- Ties the front and rear arm on one side of a quadcopter, so that they can't swing toward each other.
- Datum: craft centre; x forward, y sideways, mm.
- Lies on the arms' top faces, which are level. M3 screws at (±90.9, 118.3) and (±99.8, 127.8).
- Each arm's centreline leaves the datum at 46.9° to x. Motor leads and their ties occupy the arm's top to 10 either side of that line; keep off it. The arm's lug reaches out to 19.5.
- In-plane load: a motor's torque, up to 0.9 N m, on an arm held about 86 inboard in y; also knocks in a crash.
- 24,000 a year.

The steady force is small: 0.9 N m over 86 mm is about 10 N. So 2 mm phenolic laminate will do, routed flat, and what matters is the grip at each end. Two screws per arm make the joint resist turning, where one would act as a hinge.

Each end is cut parallel to its arm, 10 mm from the centreline. The brace therefore sits only on the lug, and the leads pass beside it. The outer edge is straight at y 133.5. The inner edge is a shallow arc, which makes the strip 14.5 mm wide in the middle and 18.5 mm near the arms.

A slot of 21 by 5 mm in each half takes out some weight and leaves 4.5 mm of sheet outside it and about 7 mm inside. The piece is symmetrical about its middle, so the same one fits both sides of the craft.

CAD program (CadQuery, mm):

```python
"""Brace."""

import math
import cadquery as cq

MOTOR_X, MOTOR_Y = 162, 173
ARM_ANGLE = math.degrees(math.atan2(MOTOR_Y, MOTOR_X))
BRACE_T = 2
M3_HOLE = 3.2
LUG_HOLES = (148.5, 161.5)
LUG_Y = 14.5
BRACE_OUT, BRACE_MID, BRACE_END, BRACE_CUT = 133.5, 119, (82, 115), 10
BRACE_SLOT = (67.5, 126.5, 21, 5)  # x, y, length, width


def turned(x, y, degrees):
    a = math.radians(degrees)
    return x * math.cos(a) - y * math.sin(a), x * math.sin(a) + y * math.cos(a)


BRACE_HOLES = [turned(x, LUG_Y, ARM_ANGLE) for x in LUG_HOLES]

heel = turned(LUG_HOLES[0] - 7.5, BRACE_CUT, ARM_ANGLE)
toe = (heel[0] + (BRACE_OUT - heel[1]) * MOTOR_X / MOTOR_Y, BRACE_OUT)

slot = cq.Sketch().rect(*BRACE_SLOT[2:]).vertices().fillet(1.8)

brace = (
    cq.Workplane("XY")
    .moveTo(-toe[0], toe[1])
    .lineTo(*toe)
    .lineTo(*heel)
    .lineTo(*BRACE_END)
    .threePointArc((0, BRACE_MID), (-BRACE_END[0], BRACE_END[1]))
    .lineTo(-heel[0], heel[1])
    .close()
    .extrude(-BRACE_T)
)
brace = (
    brace.edges("|Z")
    .filter(lambda e: abs(e.Center().x) > BRACE_END[0] + 1)
    .fillet(2)
)
brace = (
    brace.edges("|Z")
    .filter(lambda e: abs(abs(e.Center().x) - BRACE_END[0]) < 0.01)
    .fillet(6)
)
brace = brace.cut(
    cq.Workplane("XY")
    .pushPoints([(side * x, y) for side in (1, -1) for x, y in BRACE_HOLES])
    .circle(M3_HOLE / 2)
    .extrude(-BRACE_T)
)
brace = brace.cut(
    cq.Workplane("XY")
    .pushPoints([(side * BRACE_SLOT[0], BRACE_SLOT[1]) for side in (1, -1)])
    .placeSketch(slot)
    .extrude(-BRACE_T)
)

result = brace
```
